The dome over a spray multicopter's batteries comes off at every battery change, and rinse water must stay out each time it goes back. We need the seal between dome and body plate, 60 a year. From the dome's centre: its plastic flange is 1.5 thick and reaches a radius of 172, and the inside of the dome's wall is at 164.5. Four thumb screws, M3, stand on a radius of 174.5, 90 degrees apart, where the flange has round ears of radius 5.5. The plate below is flat aluminium, but for 16 slots that run from outside the flange in to a radius of 169.6. Tabs of the body's side panels fill them to 0.2 below the plate's face, bedded in silicone. The screws are only turned by hand, and the flange bends easily between them. Pesticide and sun reach the edge.

Four hand-tightened screws, 247 mm apart, can't press a hard gasket evenly through a 1.5 mm plastic flange. The seal is therefore soft closed-cell EPDM foam, 2 mm thick. EPDM stands sun and water-based spray; oil-based pesticide swells it, so that is washed off, and a swollen seal is replaced. It is meant to be squeezed by 0.6, about a third, which takes up a slightly wavy flange.

It copies the flange's outline, ears included, so nothing sticks out to be torn. Inside it ends at a radius of 164.5, flush with the dome's wall, which makes the band 7.5 wide. At the plate's slots, 5.1 of that still lies on whole plate. Four 3.4 holes pass the screws, but these hold the seal only while the dome is on. Left loose on the plate during a battery change, so thin a ring is easily shifted or lost, and the dome then lets rinse water in. The foam is therefore bought with acrylic adhesive on one side, and the seal is stuck under the dome's clean, dry flange, hole to hole. It comes off and goes back with the dome; grit that it picks up where the dome is set down is wiped off first. To replace it, the old seal is peeled off and the flange cleaned of adhesive.

It is cut by laser in one piece, so the ring has no joint to leak. Neoprene or PVC foam must not take the EPDM's place: under the laser they give off hydrogen chloride. For 60 a year a cutting die isn't worth buying.

The model, in OpenSCAD:

```openscad
// Dome seal.

$fn = 360;

BAY_ANGLES = [for (k = [0:7]) 45 * k]; // the screws take every second one, from 45 degrees
DOME_R = 166;
DOME_WALL = 1.5;
DOME_FLANGE_R = 172;
DOME_SCREW_R = 174.5;
DOME_EAR_R = 5.5;
SEAL_T = 2; // foam with adhesive on one face, which is stuck under the dome's flange
DOME_SCREWS = [for (k = [1:2:7]) DOME_SCREW_R * [cos(BAY_ANGLES[k]), sin(BAY_ANGLES[k])]];
EAR_FILLET_R = 6.5;

module holes_at(spots, d) {
    for (p = spots)
        translate(p) circle(d = d);
}

module dome_rim() {
    offset(r = -EAR_FILLET_R) offset(delta = EAR_FILLET_R)
        union() {
            circle(DOME_FLANGE_R);
            for (p = DOME_SCREWS)
                translate(p) circle(DOME_EAR_R);
        }
}

linear_extrude(height = SEAL_T)
    difference() {
        dome_rim();
        circle(DOME_R - DOME_WALL);
        holes_at(DOME_SCREWS, 3.4);
    }
```
